Both ends of a vacuum gripper's housing are closed by flat caps, and each joint needs a seal: 1,200 a year. Positions count from the centre of the end face, y toward the gripping side.
- Face: 270 x 84 mm, 6 mm corners; M6 cap screws at (±127, ±34), (0, -34) and (±24, 18).
- Five vacuum grooves, 44 wide x 14 high, at x = 0, ±48 and ±96, y = 31. Only a 4 mm wall parts them from the ejector's bay.
- First end: the cap joins the grooves to an ejector whose port is at (-96, -8), with M5 screws 16 mm to either side.
- Second end: the grooves are shut, and the bay blows out through a row of holes 79 mm long at (0, -8).
- 0.6 bar of vacuum, oily compressed air, faces that are milled but not ground.

The two ends want different openings, but none of them harms the other end: a hole that isn't needed there just faces a blank piece of cap. So one gasket carries all the openings and serves both, with one steel-rule die and no chance of fitting the wrong one.

NBR stands the oil in the air. I take 2 mm sheet, which gives 0.3 mm when squeezed by 15 %, enough for milled faces.

The critical place is the 4 mm wall between vacuum and bay, which must stay covered along its whole length. Each groove therefore gets only a 12 mm round hole, 1 mm inside the groove's edges, rather than an opening of its full size. The ejector's port has the same hole. The exhaust slot, 100 x 20 mm, clears the row of holes and ends 18 mm short of the wall. All nine screw holes are 6.6 mm. The two at (±24, 18) reach 1.3 mm over the wall, which leaves an unbroken 2.7 mm of it covered there.

CAD program (build123d, mm):

```python
"""Cap gasket. The centre of the end face lies at (0, 56) here, not at the origin."""

import math
from build123d import *

CLEAR = {3: 3.4, 4: 4.5, 5: 5.5, 6: 6.6, 8: 9, 10: 11, 12: 13.5, 16: 18, 20: 24}


def polar(radius, angle, centre=(0, 0)):
    return centre[0] + radius * math.cos(math.radians(angle)), centre[1] + radius * math.sin(math.radians(angle))


def corners(width, height):
    return [(i * width / 2, j * height / 2) for i, j in ((1, 1), (-1, 1), (-1, -1), (1, -1))]


def wrap(circles, grow=0):
    """The face inside a band drawn anticlockwise round circles (x, y, radius)."""
    circles = [(x, y, r + grow) for x, y, r in circles]
    pairs = list(zip(circles, circles[1:] + circles[:1]))
    normals = [math.degrees(math.atan2(b[1] - a[1], b[0] - a[0]) - math.acos((a[2] - b[2]) / math.dist(a[:2], b[:2]))) for a, b in pairs]
    edges = []
    for k, (a, b) in enumerate(pairs):
        sweep = (normals[k] - normals[k - 1]) % 360
        edges.append(Edge.make_three_point_arc(*(polar(a[2], normals[k - 1] + sweep * f, a) for f in (0, 0.5, 1))))
        edges.append(Edge.make_line(polar(a[2], normals[k], a), polar(b[2], normals[k], b)))
    return Face(Wire(edges))


def oblong(width, height, radius, at=(0, 0)):
    return wrap([(at[0] + x, at[1] + y, radius) for x, y in corners(width - 2 * radius, height - 2 * radius)])


def prism(face, start, end, plane=Plane.XY, mode=Mode.ADD):
    return extrude(plane.offset(start) * face, end - start, dir=plane.z_dir, mode=mode)


ADAPTER_T = 14
GRIPPER_W = 270
GRIPPER_H = 84
CAP_GASKET_T = 2
SOLE = ADAPTER_T + GRIPPER_H
GROOVE_PITCH = 48
GROOVE_Z = SOLE - 11
GROOVES = [k * GROOVE_PITCH for k in range(-2, 3)]
CAP_SCREWS = [*((y, z + ADAPTER_T + GRIPPER_H / 2) for y, z in corners(GRIPPER_W - 16, GRIPPER_H - 16)), (0, ADAPTER_T + 8), (-24, 74), (24, 74)]
EJECTOR_Y, EJECTOR_Z = -96, 48
EJECTOR_SCREWS = [(EJECTOR_Y + y, EJECTOR_Z) for y in (-16, 16)]


def gripper_section():
    return oblong(GRIPPER_W, GRIPPER_H, 6, (0, ADAPTER_T + GRIPPER_H / 2))


with BuildPart() as gasket:
    prism(gripper_section(), 0, CAP_GASKET_T)
    with BuildSketch():
        with Locations(CAP_SCREWS + EJECTOR_SCREWS):
            Circle(CLEAR[6] / 2)
        with Locations([(y, GROOVE_Z) for y in GROOVES] + [(EJECTOR_Y, EJECTOR_Z)]):
            Circle(6)
        with Locations((0, EJECTOR_Z)):
            SlotOverall(100, 20)
    extrude(amount=CAP_GASKET_T, mode=Mode.SUBTRACT)

result = gasket.part
```
